We need the cross member that closes the front of a palletizing cell's welded base; the same piece closes the rear. Datum: middle of its length, its outer face, and the floor.

- Two lengthwise beams, 120 wide and 140 high, butt against its inner face at ±250 mm and are welded on. Their undersides are 10 mm above the floor.
- A deck plate lies on all beams at 150 mm and is welded down.
- A floor foot, 96 wide, bolts to the outer face at each of ±562 mm, by four M8 screws at ±30 mm from the foot's middle, 45 and 85 mm above the floor. Their tapped plates, 84 × 64 × 10, are welded inside, behind that face.
- A pallet's edge stands 140 mm inward of the outer face.
- A 4 mm steel cap with a 6 mm vent hole is welded over each end.

Each foot pushes up with as much as 2 kN, 75 mm outside the face. Dry hall, knocks from pallet trucks. 400 a year.

The feet stand outside the face, so each one twists the beam as well as bending it: 2 kN × 135 mm from the beam's axis is 270 N m. A closed tube takes that at about 2 MPa, where an open channel would wind up. I use S235 rectangular tube 120 × 140 × 4. It matches the lengthwise beams, so the deck lies flat, and leaves 20 mm to the pallet.

The overhang from the lengthwise beam's edge at 310 mm to the foot at 562 mm gives 504 N m, or 6 MPa. The 4 mm wall is there for welding and for knocks.

It is sawn to 1420 mm and drilled in a jig: eight 9 mm holes, through the outer wall only. The wall is too thin for an M8 thread, hence the plates inside. They go in through the open ends, 148 mm from end to plate middle, before the ends are closed. Powder coat follows welding.

The part in build123d (millimetres):

```python
"""Front beam. Along x, its outer side toward -y.
The origin is the middle of the tube, 60 behind the outer face and 80 above the floor."""

from build123d import *

CLEARANCE = {3: 3.4, 4: 4.5, 5: 5.5, 6: 6.6, 8: 9, 10: 11}
BEAM_W, BEAM_H, BEAM_WALL, BEAM_R, BEAM_Z = 120, 140, 4, 8, 10
FRONT_BEAM = 1420
SHOE_HOLES = (60, 40)
SHOE_HOLE_Z = 65
SHOE_X = 562
SENSOR_WAY = 16
DOWN = (Align.CENTER, Align.CENTER, Align.MAX)


def box_section(width, height, wall, radius, plane=Plane.XY):
    with BuildSketch(plane) as section:
        RectangleRounded(width, height, radius)
        RectangleRounded(width - 2 * wall, height - 2 * wall, radius - wall, mode=Mode.SUBTRACT)
    return section.sketch


def drill(diameter, depth):
    Cylinder(diameter / 2, depth, align=DOWN, mode=Mode.SUBTRACT)


def corners_of(width, length, z=0):
    return [Pos(x * width / 2, y * length / 2, z) for x in (-1, 1) for y in (-1, 1)]


def within(frame, places):
    return [frame * place for place in places]


def facing(origin, z_dir, x_dir):
    return Plane(origin, x_dir=x_dir, z_dir=z_dir).location


def shoe_screws(out):
    return within(facing((0, -out, SHOE_HOLE_Z), (0, -1, 0), (1, 0, 0)), corners_of(*SHOE_HOLES))


length = FRONT_BEAM
shoes = (-SHOE_X, SHOE_X)
sensor = None

with BuildPart() as beam:
    extrude(box_section(BEAM_W, BEAM_H, BEAM_WALL, BEAM_R, Plane.YZ), length / 2, both=True)
    for x in shoes:
        with Locations(*within(Pos(x, -BEAM_W / 2, -BEAM_Z - BEAM_H / 2), shoe_screws(0))):
            drill(CLEARANCE[8], BEAM_WALL + 1)
    if sensor is not None:  # not in this beam: a lengthwise one has a sensor's thread here, and its cable's way in the inner wall
        with Locations(facing((sensor, -BEAM_W / 2, 0), (0, -1, 0), (1, 0, 0))):
            drill(12, BEAM_WALL + 1)
        with Locations(facing((sensor, BEAM_W / 2, 0), (0, 1, 0), (1, 0, 0))):
            drill(SENSOR_WAY, BEAM_WALL + 1)

result = beam.part
```
